- The job: give a robot's cast base a flat seat on a welded stand, whose 25 mm top plate will not stay flat after welding.
- Above: the base stands on round machined bosses of 50 mm diameter. Eight take M24 bolts and two take 25 mm locating sleeves. Bolt and sleeve pass through the seat into the plate.
- Closest neighbours are 104 mm apart, centre to centre.
- The finished seats must all lie in one plane, 8 mm above the plate.
- Each bolt clamps with about 160 kN.
- 4,000 a year.

Milling the whole top plate would mean cutting more than two square metres to flatten ten small spots. Separate rings limit the cut to where the base touches.

Each is laser-cut from 12 mm S235 plate and welded on. All ten are then milled to 8 mm in one set-up, so up to 4 mm of welding distortion can be taken out. The 28 mm bore clears both the M24 bolt and the 25 mm sleeve. The outside is 80 mm, which leaves 15 mm round the boss, clear of the weld, and 24 mm between the closest pair. Under the boss the clamping pressure is 160 kN on 1,350 mm², or 119 MPa.

CAD program (build123d, mm):

```python
"""Trestle pad."""

import math
from collections import namedtuple
from build123d import *

STOCK = 4  # milled off the top after welding
PLUG_D = 14  # M14 x 1.5
LATCH_THREAD = 22  # M22 x 1.5
PITCH = {3: 0.5, 4: 0.7, 5: 0.8, 6: 1, 8: 1.25, 10: 1.5, 12: 1.75, PLUG_D: 1.5, 16: 2, 20: 2.5, LATCH_THREAD: 1.5, 24: 3}
SEAT_PAD = (28, 80, 8)
CENTRE = [(0, 0)]


def near(z, x=0, y=0):
    """A face that looks along +z."""
    return Pos(x, y, z)


def spun(profile):
    """A body of revolution about z, from (radius, z) points."""
    return Solid.revolve(Face(Wire.make_polygon([(r, 0, z) for r, z in profile])), 360, Axis.Z)


def tube(d, wall, length):
    with BuildSketch() as section:
        Circle(d / 2)
        Circle(d / 2 - wall, mode=Mode.SUBTRACT)
    extrude(section.sketch, length)


Cut = namedtuple("Cut", "kind face at d depth inner lead", defaults=(0, 0))


def faced(face, d, stock=STOCK, at=CENTRE, inner=0):
    return Cut("face", face, at, d, stock, inner)


def drill_depth(cut):
    return cut.depth + (3 * PITCH[cut.d] if cut.kind == "tap" else 0)


def cutter(cut):
    """The metal that one feature takes away."""
    r, inner, depth, lead = cut.d / 2 if cut.kind != "plane" else 0, cut.inner / 2, cut.depth, cut.lead
    mouth = [(r, -lead), (r + lead, 0), (r + lead, 1), (0, 1)] if lead else [(r, 3), (0, 3)]
    if cut.kind == "plane":
        return Pos(-cut.d[0] / 2, -cut.d[1] / 2) * Solid.make_box(*cut.d, depth + 1)
    if cut.kind == "face":
        return Solid.make_cylinder(r, depth + 1)
    if cut.kind == "recess":
        return Pos(0, 0, -depth) * Solid.make_cylinder(r, depth)
    if cut.kind == "bore":
        return spun([(0, -depth), (r, -depth), *mouth])
    if cut.kind in ("spigot", "groove"):
        return spun([(inner, -depth), (r, -depth), (r, 0), *([(inner - lead, 0), (inner, -lead)] if lead else [(inner, 0)])])
    core, deep = inner or r, drill_depth(cut)
    point = [(0, -deep - core * math.tan(math.radians(31 if cut.kind == "ream" else 20))), (core, -deep)]
    return spun(point + ([(core, -depth)] if deep > depth else []) + ([(r, -depth)] if inner else []) + mouth)


def spots(cut, lift=0):
    """A place on each of a feature's holes, lift above its face."""
    return [cut.face * Pos(x, y, lift) for x, y in cut.at]


def machine(cuts):
    """Cuts the named features from the part being built."""
    for cut in cuts.values():
        add([place * cutter(cut) for place in spots(cut)], mode=Mode.SUBTRACT, clean=False)


def tube_piece(size, length, cuts=None):
    with BuildPart() as piece:
        tube(*size, length)
        machine(cuts or {})
    return piece.part


TRESTLE_PAD_CUTS = {"mounting face": faced(near(SEAT_PAD[2]), SEAT_PAD[1] + 8, inner=SEAT_PAD[0] - 4)}

bore, outside, height = SEAT_PAD

result = tube_piece((outside, (outside - bore) / 2), height + STOCK, TRESTLE_PAD_CUTS)
```
